- The outer cover round the front half of a warehouse robot.
- Datum: the robot's middle, at the frame's underside, 100 mm above the floor.
- It should look flush with the platform above: 540 mm wide, front at 400 mm, corner radius 90 mm. It meets a rear cover at the datum.
- The frame's sides are flat, 268.8 mm from the centre line. M4 threads on each side, as (forward, up): (15, 24), (135, 24), (250, 24), (15, 100), (301, 100). Welding can shift them by 0.5 mm.
- A lid lies 126 mm up.
- A safety scanner looks out underneath; its window's top is 9 mm below the datum.
- A depth camera looks forward at (0, 65 up): lenses within ±33 mm, face 90 x 25 mm with round ends.
- A speaker stands behind the front at x = 166, 4 to 50 mm up.
- A bumper's 12 mm cable boss enters at x = 78, 11 up.
- 300 a year; knocks from feet and trolleys.

The cover takes knocks but carries only the light bumper, so one sheet of DC01, 1.2 mm thick, is enough. The flat blank, about 1260 x 126 mm, is laser-cut with all its openings, its edges are brushed, and both corners are rolled to 90 mm outside. Then it is painted.

It reaches from the datum up to the lid. Its lower edge goes no further down, which keeps it 9 mm clear of the scanner's window.

The ten screw holes are 5.5 mm for M4, which gives 0.75 mm of play all round for the frame's welding error. At the seam it stops 0.6 mm short of the middle, half of a 1.2 mm gap.

The camera looks through a slot of 86 x 21 mm, 2 mm inside its outline, so the sheet hides the camera's edge and clears the lenses. Four slots of 22 x 2.5 mm let the sound out. They end at x = 177, just before the corner begins at 180, so rolling doesn't distort them.

The model, in FreeCAD:

```python
"""Front skirt."""

import FreeCAD as App
import Part
from FreeCAD import Vector

FLOAT_HOLE = 5.5
WIDTH, LENGTH, CORNER = 540, 800, 90
BASE_Z, BASE_T = 100, 4
FLOOR = BASE_Z + BASE_T
SKIRT_T, SKIRT_TOP, SKIRT_SEAM = 1.2, 226, 1.2
EDGE_LEAD_X, EDGE_LEAD_Z, EDGE_BOSS = 78, 111, (12, 3)  # a rubber boss takes its lead through a hole that passes the M8 plug
SKIRT_SCREWS = [(15, 124), (135, 124), (250, 124), (15, 200), (301, 200)]  # y, z on each side of each half
CAMERA_Z = 165
CAMERA = (90, 25, 25)
UNITS = {  # place, size
    "Speaker": ((166, 352, FLOOR), (56, 44, 46)),
}
X, Y = Vector(1, 0, 0), Vector(0, 1, 0)


def holes(points, way, d, depth):
    return [Part.makeCylinder(d / 2, depth, Vector(*p), way) for p in points]


def block(inset, start):
    """The skirt's outline, inset and filled, from y = start to the rounded front corners."""
    height = SKIRT_TOP - BASE_Z
    box = Part.makeBox(WIDTH - 2 * inset, LENGTH / 2 - inset - start, height, Vector(-WIDTH / 2 + inset, start, 0))
    corners = [e for e in box.Edges
               if abs(e.CenterOfMass.z - height / 2) < 0.01 and e.CenterOfMass.y > LENGTH / 4]
    return box.makeFillet(CORNER - inset, corners)


def slot(x, z, length, width):
    """A slot with round ends, centred on x, z and run along y."""
    r = width / 2
    a, b = x - length / 2 + r, x + length / 2 - r
    wire = Part.Wire([
        Part.LineSegment(Vector(a, 0, z - r), Vector(b, 0, z - r)).toShape(),
        Part.Arc(Vector(b, 0, z - r), Vector(b + r, 0, z), Vector(b, 0, z + r)).toShape(),
        Part.LineSegment(Vector(b, 0, z + r), Vector(a, 0, z + r)).toShape(),
        Part.Arc(Vector(a, 0, z + r), Vector(a - r, 0, z), Vector(a, 0, z - r)).toShape(),
    ])
    return Part.Face(wire).extrude(Y * LENGTH)


skirt = block(0, SKIRT_SEAM / 2).cut(block(SKIRT_T, -SKIRT_SEAM))
cuts = holes([(-WIDTH / 2, v, z - BASE_Z) for v, z in SKIRT_SCREWS], X, FLOAT_HOLE, WIDTH)
cuts += holes([(EDGE_LEAD_X, 0, EDGE_LEAD_Z - BASE_Z)], Y, EDGE_BOSS[0], LENGTH)

# camera window and speaker slots
(speaker_x, *_), (_, _, speaker_h) = UNITS["Speaker"]
cuts.append(slot(0, CAMERA_Z - BASE_Z, CAMERA[0] - 4, CAMERA[2] - 4))
for dz in (-9, -3, 3, 9):
    cuts.append(slot(speaker_x, BASE_T + speaker_h / 2 + 6 + dz, 22, 2.5))

result = skirt.cut(cuts).removeSplitter()
Part.show(result)
```
